This is the magnet body of a spring-applied holding brake in a servo motor. Zero is its seat in the rear shield; seen from behind, angles run from the right, anticlockwise.

- Shield: pocket 84 mm across and 3 deep; three M4 threads on a 74 circle at 45°, 165° and 285°; a 6 mm lead hole 31.5 above the axis.
- Coil: bought ring, 46.4 inside, 63.6 outside, 13.5 long, 24 V, 20 W.
- Armature: flat, 84 across, 0.2 mm from the poles when the brake holds.
- Six springs, 7 mm across, 82 N each at 12.2 mm long, push it away; the magnet must overcome them.
- A fixed plate hangs on three M4 screws at 105°, 225° and 345° on the 74 circle, and takes the brake's 10 N m.
- A 28.5 mm hub passes through.

A wall stands 35 mm behind the seat; gap, armature, disc and plate need 14.2 of that. 12,000 a year.

Flux has to run round the coil, so the yoke is mild steel S235, turned from tube together with its coil groove, and the pockets are milled. The space left is 20.8 mm, and I use 20.

The groove is 14 deep between 46 and 64 mm. The inner pole, from 30 to 46, has 955 mm² and the back is 6 mm thick, which gives π × 46 × 6 = 867 mm² where the flux turns. The two are close, so neither saturates much before the other. The 30 mm bore clears the hub by 0.75 a side.

All screws and springs share the 74 mm circle, in the outer pole. Spring pockets and screw counterbores are both 7.5 mm, and leave about 1.2 mm of steel towards the coil and the outside. The pockets are 12 deep, which with the 0.2 gap gives the springs their 12.2. The lead hole sits at the top, between a spring and a plate screw. Zinc plating keeps rust off.

The model, in build123d:

```python
"""Brake yoke."""

from math import cos, radians, sin, tan
from build123d import *

LEAD = 0.5
PLAY = 0.1
PITCH = {2: 0.4, 3: 0.5, 4: 0.7, 5: 0.8, 6: 1.0}
CLEAR = {2: 2.2, 3: 3.4, 4: 4.5, 5: 5.5}
BRAKE_LEAD_D, BRAKE_LEAD_AT = 6, 31.5
BRAKE_D, YOKE_L, YOKE_BORE, COIL_R, COIL_DEPTH = 84, 20, 30, (23, 32), 14
BRAKE_PCD, SPRING_POCKET, SPRING_DEPTH, HEAD_DEPTH = 74, 7.5, 12, 8
SPRINGS = 6
SPRINGS_FROM, YOKE_SCREWS_FROM, PLATE_SCREWS_FROM = 15, 45, 105  # the leads leave at the top, between two holes


def polar(r, angle):
    return r * cos(radians(angle)), r * sin(radians(angle))


def bolt_circle(d, count, start):
    return [polar(d / 2, start + 360 * k / count) for k in range(count)]


SPRING_HOLES = bolt_circle(BRAKE_PCD, SPRINGS, SPRINGS_FROM)
YOKE_HOLES = bolt_circle(BRAKE_PCD, 3, YOKE_SCREWS_FROM)
PLATE_HOLES = bolt_circle(BRAKE_PCD, 3, PLATE_SCREWS_FROM)
UP = (Align.CENTER, Align.CENTER, Align.MIN)


def half_section(*points, radius=0):
    """A face to revolve about z; radius rounds the corners that lie between its two ends."""
    low, high = min(z for _, z in points), max(z for _, z in points)
    with BuildSketch(Plane.XZ) as section:
        Polygon(*points, align=None)
        if radius:
            fillet(section.vertices().filter_by(lambda v: v.X > 0 and low + 0.01 < v.Y < high - 0.01), radius)
    return section.sketch


def blind_hole(d, depth, thread=0):
    """Solid of a hole that goes down from z = 0 and ends in the drill's point; thread: its tapped length."""
    r = (d - PITCH[d]) / 2 if thread else d / 2
    mouth = [(d / 2, 0), (d / 2, -thread), (r, -thread)] if thread else [(r, 0)]
    with BuildPart() as hole:
        revolve(half_section((0, 0), *mouth, (r, -depth), (0, -depth - r / tan(radians(59)))), Axis.Z)
    return hole.part


def ring(bore, outside, length, lead=0):
    with BuildPart() as piece:
        Cylinder(outside / 2, length, align=UP)
        Hole(bore / 2)
        if lead:
            chamfer(piece.edges().filter_by(GeomType.CIRCLE), lead)
    return piece.part


PLATE_THREAD, PLATE_DRILL = 8.5, 10.5

with BuildPart() as yoke:
    add(ring(YOKE_BORE, BRAKE_D - PLAY, YOKE_L, LEAD))
    with BuildSketch(Plane.XY.offset(YOKE_L)):
        Circle(COIL_R[1])
        Circle(COIL_R[0], mode=Mode.SUBTRACT)
    extrude(amount=-COIL_DEPTH, mode=Mode.SUBTRACT)
    with Locations((0, 0, YOKE_L)):
        with Locations(*SPRING_HOLES):
            Hole(SPRING_POCKET / 2, SPRING_DEPTH)
        with Locations(*YOKE_HOLES):
            CounterBoreHole(CLEAR[4] / 2, SPRING_POCKET / 2, HEAD_DEPTH)
        with Locations(*PLATE_HOLES):
            add(blind_hole(4, PLATE_DRILL, PLATE_THREAD), mode=Mode.SUBTRACT)
        with Locations((0, BRAKE_LEAD_AT)):
            Hole(BRAKE_LEAD_D / 2)

result = yoke.part
```
